Each front caster of a heavy vacuum pump hangs on a vertical stem, which also levels the pump. Heights are from the floor, at the middle setting.
- The stem screws into a 10 mm thick arm, tapped M20 x 1.5, between 218 and 228 mm. It must travel 9 mm up and 10 mm down with the arm's full thickness engaged.
- It is turned by a 6 mm bar from below the arm, then locked by a brass-tipped set screw on its thread.
- The caster's fork swivels under it on a needle thrust bearing, 35 mm outside and 20 inside, whose top is at 155.8 mm. The bearing lies in a 35.4 mm recess in the fork, whose rim is at 158 mm.
- A shoulder screw from below holds the fork on, with 16 mm of M10 thread above its shoulder at 155.8 mm.
- Worst load: 876 N upward, 11.5 mm off the stem's axis, with 357 N sideways at 40.5 mm.
- 400 a year.

Bending at the cross hole for the bar decides the material. The hole is 184 mm above the floor, so the moment is 357 × 0.1435 + 876 × 0.0115 = 61 N·m. A 20 mm shank with a 6 mm hole keeps about 420 mm³ of section, which makes some 150 MPa. S235 yields at 225 MPa and would have a margin of only 1.5. Quenched and tempered 42CrMo4 yields above 650 MPa.

The hole sits low, where the moment is smaller than at the arm and a bar can swing. It still clears the end of the M10 hole by 3.7 mm. That hole has 19 mm of thread for the screw's 16.

Stem and collar are turned in one piece. The collar is 35 mm across, to cover the whole bearing, and sinks 2.2 mm into the fork's recess, which helps to keep dirt out.

The M20 thread covers the top 55.5 mm. It allows the 9 mm up with 1.5 mm left for run-out, and more than the 10 mm down.

The part in CadQuery (millimetres):

```python
"""Front stem, upright as in use; z = 0 is 158 mm above the floor, level with the rim of the fork's recess."""

import cadquery as cq

ARM_Z = 218
FORK_T = 12
FRONT = dict(top=158, stem=20, rise=105, mouth=ARM_Z, cheek=46, gap=21, trail=11.5, tread=18, axle=35)
TOMMY = 6
TOMMY_Z = 26
THRUST = (35, 20, 4)
COLLAR_T = 3.5
KINGPIN_L = 10
KINGPIN_TAPPED = 19
END_PLAY = 0.2
RACE_DEPTH = FORK_T + THRUST[2] + END_PLAY - KINGPIN_L
COLLAR_Z = THRUST[2] - RACE_DEPTH
ROD = 10
ROD_PITCH = 1.5
TAP_LEAD = 2.5


def tapped(d, pitch, depth):
    """A blind thread and the tap's lead beyond it, either side of z = 0."""
    return (
        cq.Workplane("XY")
        .circle(d / 2)
        .extrude(depth, both=True)
        .union(cq.Workplane("XY").circle((d - pitch) / 2).extrude(depth + TAP_LEAD, both=True))
    )


caster = FRONT

stem = cq.Workplane("XY").circle(caster["stem"] / 2).extrude(caster["rise"]).faces(">Z").chamfer(1)
collar = cq.Workplane("XY", origin=(0, 0, COLLAR_Z)).circle(THRUST[0] / 2).extrude(COLLAR_T)
tommy_hole = (
    cq.Workplane("YZ", origin=(0, 0, TOMMY_Z))
    .circle(TOMMY / 2)
    .extrude(caster["stem"], both=True)
)

result = (
    stem.union(collar)
    .cut(tapped(ROD, ROD_PITCH, KINGPIN_TAPPED).translate((0, 0, COLLAR_Z)))
    .cut(tommy_hole)
)
```
